- Needed: 200,000 a year, one for each floor robot.
- Job: covers the eye in the right side of the bumper through which an infrared sensor measures the distance to a wall, and carries that sensor.
- Datum: the robot's vertical centre axis and the floor. The eye's centre lies 40 mm ahead of the axis and 49.5 mm up, facing right.
- The bumper wall is 2.6 mm thick, with an inner radius of 172.4 mm at that height. The eye is about 14.6 by 27.6 mm at the inner face and flares outward.
- Sensor: 13 by 24 mm, 3 mm deep, 1.5 g, curved like the wall. It and this part share 6.5 mm behind the wall.
- The bumper rubs along walls and furniture, and is wiped with a damp cloth.

This eye spends its life close to walls, so I keep the window out of their reach. It is a plain curved plate, glued against the inside of the bumper. Its face lies 2.65 mm below the bumper's, where a skirting can't scratch it. The recess may gather some dust, but its flared sides are easy to wipe.

The plate is 20 by 33 mm with rounded ends, which leaves about 2.7 mm all round for the adhesive. At 1.35 mm thick it carries the 1.5 g sensor easily, and both together take about 4.4 mm of the 6.5 mm available. The sensor is glued straight on its back, so no second surface in between throws light back at it.

Smoked polycarbonate passes infrared and hides the sensor. It is injection moulded to the bumper's curve and needs no ribs or clips.

CAD program (CadQuery, mm):

```python
"""Wall window."""

import cadquery as cq

SKIN = 2.6  # outer shells
BUMPER_LOW = 22.5
BUMPER_TOP = 88
BUMPER_FOOT_R, BUMPER_TOP_R = 175.3, 174.6
WALL_EYE = (40, 49.5, 15, 28)  # y, z, width, height


def bumper_radius(z):
    return BUMPER_FOOT_R + (BUMPER_TOP_R - BUMPER_FOOT_R) * (z - BUMPER_LOW) / (BUMPER_TOP - BUMPER_LOW)


def bumper_layer(inner, outer):
    """What lies between two depths under the bumper's face."""
    profile = [
        (bumper_radius(z) - depth, z)
        for z, depth in ((BUMPER_LOW, inner), (BUMPER_LOW, outer), (BUMPER_TOP, outer), (BUMPER_TOP, inner))
    ]
    return cq.Workplane("XZ").polyline(profile).close().revolve(360, (0, 0, 0), (0, 1, 0))


def wall_eye_block(x0, x1, grow=0):
    y, z, width, height = WALL_EYE
    return (
        cq.Workplane("YZ", origin=(x0, y, z))
        .rect(width + 2 * grow, height + 2 * grow)
        .extrude(x1 - x0)
        .edges("|X")
        .fillet(7 + grow)
    )


window = bumper_layer(SKIN + 1.4, SKIN + 0.05).intersect(wall_eye_block(150, 180, 2.5))

result = window
```
